When a circuit breaker closes, its toggle snaps 4 mm over centre and must be stopped there by a fixed bar between two 3 mm plates, 70 mm apart inside. The toggle's link eye, 9 mm in radius and 5 mm wide, strikes the bar at mid-span and comes to rest with its centre 14 mm from the bar's axis. It then leans on the bar with about 200 N, and the blow repeats 10,000 times. The plates are drawn together by other spacers. 3,000 a year.

The rest position settles the diameter: 14 mm less the eye's 9 mm leaves a bar of 5 mm radius. Over a 70 mm span the resting load of 200 N bends it to only 36 MPa. The blow is harder to predict, but even ten times that load gives 360 MPa, which C45 hardened to 42 HRC stands. The hardness also keeps the eye from hammering a flat into the bar, which would let the toggle travel further over centre.

The ends are turned down to 6 mm over 3 mm, flush with the outside of the plates. The shoulders trap the bar between the plates, so it needs no screws or clips. It is ground after hardening, because its surface sets where the toggle stops.

CAD program (FreeCAD, mm):

```python
"""Knee stop."""

import FreeCAD as App
import Part
from FreeCAD import Vector

PLATE_T = 3  # cradle, breaker and mechanism plates
MECH_X = 35  # inner faces of its plates
MECH_OUT = MECH_X + PLATE_T
WAYS = {"X": Vector(1, 0, 0)}


def turned(axis, d, start, end):
    """A cylinder of diameter d along the axis, from start to end."""
    way = WAYS[axis]
    return Part.makeCylinder(d / 2, end - start, way * start, way)


# a turned shaft with a lead-in on both ends
lead = 0.4
shaft = turned("X", 6, -MECH_OUT, MECH_OUT)
rims = [e for e in shaft.Edges if isinstance(e.Curve, Part.Circle)]
shaft = shaft.makeChamfer(lead, rims)

part = shaft.fuse(turned("X", 10, -MECH_X, MECH_X)).removeSplitter()

result = part
Part.show(result)
```
